This piece closes the top of a die carrier's welded frame and carries die feet of 10 t on 150 mm squares; 12 are needed a year. From the vehicle's middle, x along and y across, the frame's inner faces lie at x ±2,988 and y ±1,388 with the corners cut by 93, and the largest panel between webs is 818 × 640. The frame is welded up on this plate, and its outer bands are set against the plate's edges last. Fitters must reach these from above: wheel units at x ±600 and ±1,800, y ±880, held by M16 cap screws on a 460 circle; 8.5 t shackles of up to 200 × 200 at x ±1,280, y ±880; batteries and controls of 380 × 600 at x ±2,595, y ±680; and a 50 mm oil filler at x −70, y 110. Flush plugs fill all but the filler's opening. They lie on ledges under the plate, which stand 20 mm into the wheel units' openings all round, 15 mm into the batteries' on all four sides, and 15 mm into the shackles' at both ends in y. Cover sheets centred at x ±723 and ±2,169 need M8 threads at ±660 along each sheet and y ±480 and ±1,220.

The foot load sets the thickness. On an 818 × 640 panel, taken as simply supported, 10 t on 150 mm gives about 320 MPa in 20 mm plate. S355 yields at 345 in this thickness, so mild steel would not do.

One laser-cut plate of 5,976 × 2,776 mm fits inside the frame's faces and needs no joint under the die. Its openings follow what must pass between the ledges. The 530 mm circles clear the M16 heads, which reach 484 mm. The 440 × 685 mm windows let a 380 × 600 mm battery out, and 220 × 240 mm ones clear the shackles. A 130 mm hole leaves room round the filler.

Window corners are rounded by 20 or 40 mm to ease the stress there. Between the two rows of round openings a strip 1,230 mm wide, broken only by the filler hole and some M8 threads, works as the frame's top flange; past the ends of these rows the battery windows narrow it to 650 mm. The 32 M8 threads for the cover sheets go through the full 20 mm.

CAD program (build123d, mm):

```python
"""Deck plate."""

from math import sqrt
from build123d import *

def grid(a, b, x=0, y=0):
    """The corners of a rectangle a by b about x, y."""
    return [(x + i * a / 2, y + j * b / 2) for i, j in ((-1, -1), (1, -1), (1, 1), (-1, 1))]


SUNK_D = 8
LENGTH = 6000
CORNER = 100
WIDTH = 2800
BAND_T, PLATE_T = 12, 20
INNER_X, INNER_Y = LENGTH / 2 - BAND_T, WIDTH / 2 - BAND_T
INNER_CORNER = CORNER - BAND_T * (2 - sqrt(2))
LINER_MARGIN = 110
LINER_COUNT = 4
LINER_GAP = 4
LINER_L = (LENGTH - 2 * LINER_MARGIN + LINER_GAP) / LINER_COUNT - LINER_GAP
LINERS = [((i - 1.5) * (LINER_L + LINER_GAP), 0) for i in range(LINER_COUNT)]
LINER_SCREWS = grid(1320, 2440) + grid(1320, 960)  # the liners unscrew, and keep the plugs in the deck's openings
MODULE_HATCH, FILLER_HATCH, FILLER_AT, LUG_HATCH = 530, 130, (-70, 110), (220, 240)  # openings under the liners
LEDGE_W = 15
BOX_HATCH = (440, 685)
MODULE_PITCH, ROW_Y = 1200, 880
STATIONS = [MODULE_PITCH * (i - 1.5) for i in range(4)]
SPINE_Y = 330
LUG_X = 1280
LUG_HATCHES = grid(2 * LUG_X, 2 * ROW_Y)
BOX_X = 2595
HATCH_Y = SPINE_Y + PLATE_T / 2 - LEDGE_W + BOX_HATCH[1] / 2
BOX_HATCHES = grid(2 * BOX_X, 2 * HATCH_Y)


def circles(d, places):
    """Holes in a sketch."""
    with Locations(*places):
        Circle(d / 2, mode=Mode.SUBTRACT)


def windows(length, width, radius, places):
    with Locations(*places):
        RectangleRounded(length, width, radius, mode=Mode.SUBTRACT)


def shifted(places, *origins):
    """A hole pattern, repeated about each origin."""
    return [(x + a, y + b) for a, b in origins for x, y in places]


# Openings for the modules' screws and plugs, the lifting lugs, the batteries and the oil filler
with BuildPart() as deck:
    with BuildSketch() as plan:
        Rectangle(2 * INNER_X, 2 * INNER_Y)
        chamfer(plan.vertices(), INNER_CORNER)
        circles(MODULE_HATCH, [(x, s * ROW_Y) for x in STATIONS for s in (-1, 1)])
        circles(FILLER_HATCH, [FILLER_AT])
        windows(*LUG_HATCH, 40, LUG_HATCHES)
        windows(*BOX_HATCH, 20, BOX_HATCHES)
        circles(SUNK_D, shifted(LINER_SCREWS, *LINERS))
    extrude(amount=PLATE_T)

result = deck.part
```
